- End piece of a robot hand's thumb. It bends from 0 to 85 degrees on a worm gear motor and presses on what the hand holds.
- Datum: the motor's output axis, x along it, z toward the tip, -y the gripping side.
- The gearbox is 10 mm wide and 8 mm in radius round the axis. Its output hub is 13 mm long and takes a 3 mm axle.
- An arm on the hub, at x -6.5 to -5.2 and 4.4 mm wide, ends in a hole for a 2 mm pin at z 12. It drives the part with 0.6 N m at peak.
- A rubber pad, 9 x 16 x 1.5 mm, is glued to the gripping face.
- The thumb should end about 50 mm from the axis.
- Ten a year.

The part straddles the gearbox, takes its torque and carries the pad. At ten a year, a rounded shape with slots inside is sintered in PA12, then reamed for its pins and painted.

A fork 13.4 mm wide fits over the 13 mm hub and leaves two 2.3 mm cheeks. It is 9 mm deep from the axis, 1 mm clear of the gearbox. A 1.7 mm slot beside it takes the arm. The 2 mm pin passes through plastic on both sides of the arm, and carries 0.6 / 0.012 = 50 N. Over 4.3 mm of plastic that is about 6 MPa. Pin holes are 0.05 mm under size so that knurled pins grip.

The tip ends at 48 mm. A flat 1.3 mm deep and 16.4 mm long places the pad between two steps, where glue holds it, and leaves the rubber 0.2 mm proud so that it touches first.

The model, in build123d:

```python
"""Thumb tip."""

import math
from build123d import *

PIN_GRIP = 0.05
THUMB_TIP = 48
FINGER_HALF = 9
FORK_HALF = 6.7
GEARBOX_HALF = 5
GEARBOX_R = 8
DRIVE_PIN = 12
ARM_R = 2.2
TIP_PAD = (9, 16, 1.5)
X = Vector(1, 0, 0)
Y = Vector(0, 1, 0)
DOWN = (Align.CENTER, Align.CENTER, Align.MAX)
CUT = Mode.SUBTRACT


def polar(r, angle):
    return r * math.cos(math.radians(angle)), r * math.sin(math.radians(angle))


def belt(*wheels):
    """The face inside a belt that runs anticlockwise round wheels (u, v, radius); a negative radius is a hollow, 0 a sharp corner."""
    pairs = list(zip(wheels, wheels[1:] + wheels[:1]))
    normals = [math.degrees(math.atan2(q - v, p - u) - math.asin(round((s - r) / math.hypot(p - u, q - v), 12))) - 90 for (u, v, r), (p, q, s) in pairs]
    edges = []
    for ((u, v, r), (p, q, s)), out, onward in zip(pairs, normals, normals[1:] + normals[:1]):
        a, b = Vector(u, v) + Vector(polar(r, out)), Vector(p, q) + Vector(polar(s, out))
        if (b - a).length > 1e-4:
            edges.append(Edge.make_line(a, b))
        if s:
            start, end = (out, onward) if s > 0 else (onward + 180, out + 180)
            edges.append(Edge.make_circle(abs(s), Plane((p, q, 0)), start % 360, end % 360))
    return Face(Wire(edges))


def outline(*corners):
    """The face inside anticlockwise corners (u, v) or (u, v, fillet radius)."""
    wheels = []
    for a, b, c in zip(corners[-1:] + corners[:-1], corners, corners[1:] + corners[:1]):
        at, r = Vector(b[:2]), b[2] if len(b) > 2 else 0
        back, on = (Vector(a[:2]) - at).normalized(), (Vector(c[:2]) - at).normalized()
        centre = at + (back + on) * (r / abs(on.cross(back).Z)) if r else at
        wheels.append((centre.X, centre.Y, math.copysign(r, on.cross(back).Z)))
    return belt(*wheels)


def slab(face, plane, start, end, mode=Mode.ADD):
    """Extrudes a sketch between two offsets of a plane."""
    extrude(plane.offset(start) * face, end - start, dir=plane.z_dir, mode=mode)


def pad(w, h, r=0, u=0, v=0):
    return outline(*[(u + a * w / 2, v + b * h / 2, r) for a, b in ((-1, -1), (1, -1), (1, 1), (-1, 1))])


def rounds(points, out, d, depth, mode=CUT):
    """Holes, or with Mode.ADD bosses, that start at the points and run against out."""
    with Locations(*[Plane(p, z_dir=out).location for p in points]):
        Cylinder(d / 2, depth, align=DOWN, mode=mode)


def bulge(t, n):
    return math.copysign(abs(t) ** (2 / n), t) if abs(t) > 1e-9 else 0


def oval(plane, half_u, v0, v1, n):
    """A section between an ellipse (n = 2) and a rectangle, for a loft."""
    points = [plane.from_local_coords((half_u * bulge(u, n), (v0 + v1) / 2 + (v1 - v0) / 2 * bulge(v, n))) for u, v in (polar(1, 15 * k - 97.5) for k in range(24))]
    return Wire([Edge.make_spline(points, periodic=True, parameters=list(range(25)))])


SIDE, FRONT = Plane.YZ, Plane((0, 0, 0), X, -Y)  # sketches in (y, z) offset along +x, and in (x, z) offset along -y


def cut_knuckle_fork(z, reach, wall=FORK_HALF):
    slab(pad(40, 40, 0, 0, z + reach - math.copysign(20, reach)), SIDE, -FORK_HALF, wall, CUT)


def cut_drive_arm():
    """The slot for the arm on the motor's output, and the hole for the pin through it."""
    slab(pad(20, 10, 0, ARM_R + 0.3 - 10, DRIVE_PIN - 1.5), SIDE, -FORK_HALF, -GEARBOX_HALF, CUT)
    rounds([(-FINGER_HALF - 1, 0, DRIVE_PIN)], -X, 2 - PIN_GRIP, 7)


def add_finger_tip(root, length):
    """A rounded tip with a flat inner face, which carries the pad."""
    rows = ((root, 8.6, 7.5), (0.55 * length, 8.2, 6.6), (0.8 * length, 7.2, 4.5), (0.94 * length, 5.4, 1.2), (length, 2.8, -2.2))
    loft([Face(oval(Plane.XY.offset(z), half, -7.5 if z < 0.9 * length else -5 - half / 3, back, 3)) for z, half, back in rows])
    slab(pad(30, TIP_PAD[1] + 0.4, 0, 0, 0.68 * length), FRONT, 6.2, 12, CUT)


with BuildPart() as tip:
    add_finger_tip(GEARBOX_R + 1.2, THUMB_TIP)
    slab(belt((0, 0, 7.5), (5, 17, 0), (-5, 17, 0)), SIDE, -FINGER_HALF, FINGER_HALF)
    cut_knuckle_fork(0, GEARBOX_R + 1)
    rounds([(FINGER_HALF, 0, 0)], X, 3 - PIN_GRIP, 2 * FINGER_HALF)
    cut_drive_arm()

result = tip.part
```
